The part is a reduction wheel high in a micro servo's gear stack, fixed on its own pinion. Take heights in mm from the pinion's shoulder.

The pinion has 10 teeth, module 0.3, 25°, shift +0.4. Above the shoulder they are turned down to 3.3 diameter for 1.65. The driving pinion has 8 teeth, module 0.3, 20°, shift +0.5, and runs 4.8 away, from -0.8 to 1.65. The reduction is 3:1.

The output gear turns below, its top at -0.15. The output shaft's 5.35 diameter shoulder stands 6.495 away, and this wheel must drop past it at assembly. The roof's thrust boss is at 1.75.

At stall it takes 68 N at the teeth and passes 0.245 N m to its pinion. It is greased. Annual quantity is 5,000.

A 3:1 reduction from 8 teeth gives 24. The centre distance of 4.8 / 0.3 = 16 modules cancels the driver's +0.5 shift with -0.5 here. The tips come to 7.5 mm, which leaves 6.495 - 3.75 - 2.675 = 0.07 mm beside the output shaft's shoulder, so the wheel cannot grow.

The face uses the full 1.65 mm of the pinion's stub. Root stress is estimated at 650 MPa, so I choose stainless 420, hardened after cutting.

The shape is a plain disc, turned and parted from bar. The hole is broached to the pinion's own tooth form, 0.01 mm tight on the flanks, and carries the torque without a key. The wheel is then hobbed on an arbor through that hole, which keeps the teeth true to it. The lower face has a countersink for pressing on.

The part in FreeCAD (millimetres):

```python
"""Third gear. The wheel lies over the output gear."""

import math
import FreeCAD as App
import Part
from FreeCAD import Vector

FINE_LEAD_IN = 0.15
THIN_LEAD_IN = 0.1


class Teeth:
    def __init__(self, module, count, shift, outside, angle, thinning, rounding=0.3):
        self.module = module
        self.count = count
        self.shift = shift
        self.outside = outside
        self.angle = angle
        self.thinning = thinning
        self.rounding = rounding  # height of the round root, in modules


CUT_PINION_THINNING = 0.006
CUT_WHEEL_THINNING = 0.018
THIRD_WHEEL = Teeth(0.3, 24, -0.5, 7.5, 20, CUT_WHEEL_THINNING)
THIRD_PINION = Teeth(0.3, 10, 0.4, 3.8, 25, CUT_PINION_THINNING)
PRESS = 0.01
THIRD_FACE = 1.65


class Stub:
    def __init__(self, d, pilot, length):
        self.d = d
        self.pilot = pilot
        self.length = length


THIRD_STUB = Stub(3.3, 2.6, THIRD_FACE)
STUB_PLAY = 0.04
Z_AXIS = Vector(0, 0, 1)


def root_d(teeth):
    return teeth.module * (teeth.count - 2.5 + 2 * teeth.shift)


def gear_outline(teeth):
    """Involute teeth with round roots, one of them on +X."""
    pressure, pitch_r = math.radians(teeth.angle), teeth.module * teeth.count / 2
    base, root, tip = pitch_r * math.cos(pressure), root_d(teeth) / 2, teeth.outside / 2
    involute = lambda angle: math.tan(angle) - angle
    at_base = (math.pi / 2 + 2 * teeth.shift * math.tan(pressure) - teeth.thinning / teeth.module) / teeth.count + involute(pressure)
    half = lambda r: at_base - involute(math.acos(min(base / r, 1)))
    polar = lambda r, angle: Vector(r * math.cos(angle), r * math.sin(angle), 0)
    foot, step = max(base, root + teeth.rounding * teeth.module), 2 * math.pi / teeth.count
    radii = [foot + (tip - foot) * share for share in (0, 0.08, 0.28, 0.6, 1)]
    flanks = []
    for side in (-1, 1):
        flank = Part.BSplineCurve()
        flank.interpolate([polar(r, side * half(r)) for r in radii])
        flanks.append(flank.toShape())
    tip_arc = Part.Arc(polar(tip, -half(tip)), polar(tip, 0), polar(tip, half(tip))).toShape()
    root_arc = Part.Arc(polar(foot, half(foot)), polar(root, step / 2), polar(foot, step - half(foot))).toShape()
    tooth = [flanks[0], tip_arc, flanks[1], root_arc]
    edges = [edge.rotated(Vector(), Z_AXIS, k * 360 / teeth.count) for k in range(teeth.count) for edge in tooth]
    return Part.Face(Part.Wire(edges))


def stub_hole(pinion, stub):
    """The hole in a wheel for its pinion's turned-down teeth."""
    turned_down = Teeth(pinion.module, pinion.count, pinion.shift, stub.d + STUB_PLAY, pinion.angle, pinion.thinning + PRESS, pinion.rounding)
    teeth = gear_outline(turned_down).extrude(Vector(0, 0, stub.length))
    return teeth.fuse(Part.makeCylinder(stub.pilot / 2, stub.length)).removeSplitter()


def tooth_end(d, z, way, size=FINE_LEAD_IN):
    """The section of a chamfer over the ends of teeth; way is 1 at an upper end and -1 at a lower one."""
    start = Vector(d / 2 - size, 0, z)
    return Part.Face(Part.makePolygon([start, Vector(d / 2 + size, 0, z - 2 * way * size), Vector(d / 2 + size, 0, z), start]))


gear = gear_outline(THIRD_WHEEL).extrude(Vector(0, 0, THIRD_FACE))
gear = gear.cut(tooth_end(THIRD_WHEEL.outside, 0, -1).revolve(Vector(), Z_AXIS, 360))
gear = gear.cut(stub_hole(THIRD_PINION, THIRD_STUB))
sink_r = THIRD_STUB.d / 2 + THIN_LEAD_IN
gear = gear.cut(Part.makeCone(sink_r, 0, sink_r))

result = gear.removeSplitter()
Part.show(result)
```
